Under a mower's deck a belt runs from the blade's hub to a generator, right where clippings fly. It needs enclosing. Datum: x rearward from the blade's axis, y across, depth down from the deck's underside.

- Hub pulley: 84 mm diameter, 13 to 29 mm deep; below it the 62 mm hub continues down to the blade.
- Generator pulley: 67 mm diameter at the same depth, at x 208.5 to 238.5 as the belt is tensioned.
- The blade's wings sweep 58 mm deep.
- A wall round the blade, 264 mm in radius, leaves a gap of y ±81 at the rear.
- M6 threads in the deck at x 130 and 280, y ±62.
- A socket must reach the generator's M8 flange bolts at y ±70 over their whole travel.
- Water must not collect inside.
- It comes off for each belt change.
- 400 a year.

The belt needs a closed pan that drops straight off once the blade is unbolted. It is one 1.5 mm DC01 sheet, laser-cut and bent to a hat section, with both ends folded up. At 400 a year a drawn pan would not repay its die.

Inside, it is 96 mm wide and 33 mm deep. That leaves 6 mm beside the hub pulley and 4 mm below it, and 23 mm between the pan's floor and the blade's wings. It runs from x -50 to 292, so the generator's pulley keeps about 18 mm behind it at full tension.

The hub passes a 65 mm hole, 1.5 mm clear all round, which keeps most clippings out. The corners stay open where the folds meet, and water drains there.

The feet reach y ±74 and so pass the wall's gap. Between x 190 and 258 they are cut back to y ±58, so a socket reaches the generator's bolts. Four 6.6 mm holes take the screws.

CAD program (OpenSCAD, mm):

```openscad
// Belt cover. A pan closed at both ends, which drains at its corners. About the blade's axis, z upward, with the deck's underside at z = 171.

$fn = 96;

SIDES = [-1, 1];  // left, right
CLEAR_6 = 6.6;  // clearance hole
DECK_TOP = 174;
DECK_T = 3;
BLADE_Z = 98;
BLADE_T = 4;
HUB_D = 62;
HUB_L = 56;
PULLEY_W = 16;
BELT_Z = BLADE_Z + BLADE_T + HUB_L - PULLEY_W / 2;
THIN_T = 1.5;  // the cover's sheet

// from the blade's axis; it keeps the clippings off the belt
BELT_COVER_X = [-50, 292];
BELT_COVER_HALF = 48;
BELT_COVER_FOOT = 26;
BELT_COVER_FLOOR = BELT_Z - PULLEY_W / 2 - 4;
BELT_COVER_NOTCH = [190, 258, 58];
BELT_COVER_SCREWS = [for (x = [130, 280], side = SIDES) [x, side * 62]];

half = BELT_COVER_HALF;
foot = BELT_COVER_HALF + BELT_COVER_FOOT;
top = DECK_TOP - DECK_T;
floor = BELT_COVER_FLOOR;
front = BELT_COVER_X[0];
rear = BELT_COVER_X[1];
corner = 2 * THIN_T + 1;
wall_top = top - 0.5;
bend_in = THIN_T;  // bend radii, inside and outside
bend_out = bend_in + THIN_T;
eps = 0.1;

// Points of a quarter bend about c, from angle a to angle b.
function arc(c, r, a, b, n = 24) =
    [for (i = [0:n]) let (w = a + (b - a) * i / n) c + r * [cos(w), sin(w)]];

// Floor, side and foot of one side, in y and z; it runs just past the middle.
module side_section() {
    low = [half - bend_in, floor + bend_in];
    high = [half + bend_out, top - bend_out];
    polygon(concat(
        [[-1, floor]],
        arc(low, bend_in, -90, 0),
        arc(high, bend_out, 180, 90),
        [[foot, top], [foot, top - THIN_T]],
        arc(high, bend_in, 90, 180),
        arc(low, bend_out, 0, -90),
        [[-1, floor - THIN_T]]
    ));
}

// Floor and both ends, in x and z.
module end_section() {
    a = [front + bend_out, floor + bend_in];
    b = [rear - bend_out, floor + bend_in];
    polygon(concat(
        [[front, wall_top]],
        arc(a, bend_out, 180, 270),
        arc(b, bend_out, 270, 360),
        [[rear, wall_top], [rear - THIN_T, wall_top]],
        arc(b, bend_in, 360, 270),
        arc(a, bend_in, 270, 180),
        [[front + THIN_T, wall_top]]
    ));
}

module cover() {
    difference() {
        union() {
            difference() {
                // floor, sides and feet
                translate([front, 0, 0])
                    rotate([90, 0, 90])
                        linear_extrude(rear - front)
                            union() {
                                side_section();
                                mirror([1, 0]) side_section();
                            }
                for (x = BELT_COVER_X)
                    translate([x, 0, floor])
                        cube([2 * corner, 2 * foot, 2 * corner], center = true);
            }

            // the ends, folded up from the floor
            rotate([90, 0, 0])
                linear_extrude(2 * (half - corner), center = true)
                    end_section();
            for (x = [front, rear - THIN_T])
                translate([x, -half + THIN_T / 2, floor + corner])
                    cube([THIN_T, 2 * half - THIN_T, wall_top - floor - corner]);
        }

        // a socket reaches the generator's bolts
        start = BELT_COVER_NOTCH[0];
        end = BELT_COVER_NOTCH[1];
        inner = BELT_COVER_NOTCH[2];
        for (side = SIDES)
            translate([(start + end) / 2, side * foot, top - THIN_T - eps])
                linear_extrude(THIN_T + 2 * eps)
                    offset(r = 5) offset(delta = -5)
                        square([end - start, 2 * (foot - inner)], center = true);

        translate([0, 0, floor - THIN_T - eps])
            cylinder(r = HUB_D / 2 + 1.5, h = THIN_T + 2 * eps);

        for (p = BELT_COVER_SCREWS)
            translate([p[0], p[1], top - THIN_T - eps])
                cylinder(d = CLEAR_6, h = THIN_T + 2 * eps);
    }
}

cover();
```
